The free-rolling rear wheels of a small toy car share one axle, which a child slides through the finished chassis before fitting the wheels. Measured from the car's middle, plastic bearing plates with 2.15 mm bores stand from 7.5 to 11.5 mm on each side, retaining collars with 1.95 mm bores follow, and the wheel hubs, which grip with the same bore, begin at 33.5 mm; the hub caps end at 45.1 mm, and no steel may stand out beyond them. Pushing a wheel on takes up to 90 N along the axle with its other end on the table, and the works makes 50,000 kits a year.

One diameter does both jobs. At 2 mm the axle has 0.15 mm of play in the bearings and is 0.05 mm tight in the hubs. It carries no drive, so it needs no knurl, and a knurl would scrape the bearings on its way through.

Length follows from the caps: 90 mm puts each end 0.1 mm below the cap's face.

The hard load is the push. As a strut over its full 90 mm, a 2 mm steel rod buckles at π² x 193,000 x 0.785 / 90² = 185 N, twice the 90 N asked. At 1.5 mm it would buckle at 58 N.

Stainless 304 bar needs no plating that could wear off or thicken the fit. It is cut to length, and both ends get a 0.3 mm chamfer to find the bores.

The part in CadQuery (millimetres):

```python
"""Rear axle. It stands on z = 0 and runs up z; the car's middle is at z = 45."""

import cadquery as cq

AXLE = 2
LEAD_IN = 0.3
CAR_AXLE_L = 90
length = CAR_AXLE_L

shaft = (
    cq.Workplane("XY")
    .circle(AXLE / 2)
    .extrude(length)
    .edges("%CIRCLE")
    .chamfer(LEAD_IN)
)

result = shaft
```
